Forty sonar transmitters a year need an outer cover that keeps sea water out at 100 m and passes 300 kHz sound forward. It covers the sides and front of a finished, resin-filled core. Measured from the centre of the mounting face, the core is 97 x 69 mm up to 3 mm high, 82 x 46 up to 14, 84 x 48 up to 17, and 66 x 32 up to 27, with two ears reaching y = ±23.5. Four 4.5 mm screw heads at (±18, ±19.5) reach 19.5 mm. The sound leaves through a 58 x 12 mm layer whose front is at 28.2 mm. M4 socket screws, with 7 mm heads, seat on 8 mm metal sleeves 12 mm high at (±31, ±30) and are tightened from the front. An 8 mm polyurethane-jacketed cable leaves at the -x end, 8.5 mm up. The room on the vehicle is 115 x 80 x 35 mm.

The core holds finished electronics, so I cast two-part polyurethane rubber round it at room temperature. No heat reaches the core, and the rubber bonds to the cable's jacket, which is the same family of material. A separate shell would need a seal and would trap air in front of the sound face.

The block is 100 x 72 x 31 mm. That leaves 1.5 mm of rubber round the widest part of the core and a 2.8 mm window over the sound layer. The rubber also flows under the 1 mm step at 14 mm height, which locks it on mechanically.

The sides have 1° of draft up to 21 mm. Above that, bevels lean in to a front face of 78 x 50 mm, still well clear of the sound layer. Recesses 8 mm across run up from the sleeves and break out through the bevels, so a hex key goes straight in. The rubber outside them is still about 1.6 mm thick where the bevel starts, and tapers out above that.

The part in CadQuery (millimetres):

```python
"""Transmitter body."""

import math
import cadquery as cq

TX_L = 100
MODULE_W = 72
BEVEL_W = 11
BEVEL_H = 10
MODULE_DRAFT = 1
MODULE_H = 31
TX_HOLE_PITCH = 62
HOLE_ROWS = 60
RECESS_D = 8
SKIN, FLANGE_T, FLANGE_R = 1.5, 3, 3
TRAY_INSET = 9
TRAY_W = 46
TRAY_H = 14
TRAY_R = 5
TRAY_WALL = 7
SCREEN_T = 3
SCREEN_LIP = 1
SCREEN_SCREW_Y = (TRAY_W - TRAY_WALL) / 2
TX_SCREEN_PITCH = 36
CABLE_D, CABLE_Z = 8, 8.5
ELEMENT_W = 12
ELEMENT_T = 4.5
TX_APERTURE = 44
BACKING_T, LEAD_T, FOIL_T, MATCHING_T = 4, 0.4, 0.1, 2.2
TX_MARGIN = 7
STACK_R = 2
FRAME_W = 32
FRAME_T = 10
FRAME_END = 4
FRAME_R = 3
EAR_D = 8
BACKING_Z = TRAY_H + SCREEN_T
LEAD_Z = BACKING_Z + BACKING_T
ELEMENT_Z = LEAD_Z + LEAD_T
FOIL_Z = ELEMENT_Z + ELEMENT_T
MATCHING_Z = FOIL_Z + FOIL_T
M25_TAP = 2.5
M25_HEAD = 4.5
STRIP_L = TX_APERTURE + 2 * TX_MARGIN


def rounded_block(length, width, radius, z, height):
    """A block standing on z, with rounded upright edges."""
    return (
        cq.Workplane("XY", origin=(0, 0, z))
        .box(length, width, height, centered=(True, True, False))
        .edges("|Z")
        .fillet(radius)
    )


def wall_block(z, height, out=0):
    return rounded_block(TX_L - 2 * TRAY_INSET + 2 * out, TRAY_W + 2 * out, TRAY_R + out, z, height)


def frame_block():
    """The frame, with an ear for each dowel."""
    ears = (
        cq.Workplane("XY", origin=(0, 0, BACKING_Z))
        .slot2D(2 * SCREEN_SCREW_Y + EAR_D, EAR_D, 90)
        .extrude(FRAME_T)
    )
    roots = cq.selectors.BoxSelector(
        (-EAR_D / 2 - 1, -FRAME_W / 2 - 1, BACKING_Z),
        (EAR_D / 2 + 1, FRAME_W / 2 + 1, BACKING_Z + FRAME_T),
    )
    return (
        rounded_block(STRIP_L + 2 * FRAME_END, FRAME_W, FRAME_R, BACKING_Z, FRAME_T)
        .union(ears)
        .edges("|Z")
        .edges(roots)
        .fillet(FRAME_R)
    )


def module_core():
    """All that stands in the mould when the polyurethane is cast: potted, and so one solid."""
    screws = (
        cq.Workplane("XY", origin=(0, 0, BACKING_Z))
        .rarray(TX_SCREEN_PITCH, 2 * SCREEN_SCREW_Y, 2, 2)
        .circle(M25_HEAD / 2)
        .extrude(M25_TAP)
    )
    return (
        rounded_block(TX_L - 2 * SKIN, MODULE_W - 2 * SKIN, FLANGE_R, 0, FLANGE_T)
        .union(wall_block(0, TRAY_H))
        .union(wall_block(TRAY_H, SCREEN_T, SCREEN_LIP))
        .union(frame_block())
        .union(rounded_block(STRIP_L, ELEMENT_W, STACK_R, MATCHING_Z, MATCHING_T))
        .union(screws)
    )


def module_block():
    shoulder = MODULE_H - BEVEL_H
    lean = shoulder * math.tan(math.radians(MODULE_DRAFT))
    return (
        cq.Workplane("XY")
        .rect(TX_L, MODULE_W)
        .workplane(offset=shoulder)
        .rect(TX_L - 2 * lean, MODULE_W - 2 * lean)
        .workplane(offset=BEVEL_H)
        .rect(TX_L - 2 * BEVEL_W, MODULE_W - 2 * BEVEL_W)
        .loft(ruled=True)
    )


def cable_way():
    """The cable's room between the tray and the module's end."""
    return (
        cq.Workplane("YZ", origin=(-TX_L / 2, 0, CABLE_Z))
        .circle(CABLE_D / 2)
        .extrude(TRAY_INSET)
    )


mounts = (
    cq.Workplane("XY")
    .rarray(TX_HOLE_PITCH, HOLE_ROWS, 2, 2)
    .circle(RECESS_D / 2)
    .extrude(MODULE_H + 1)
)

result = module_block().cut(module_core()).cut(mounts).cut(cable_way())
```
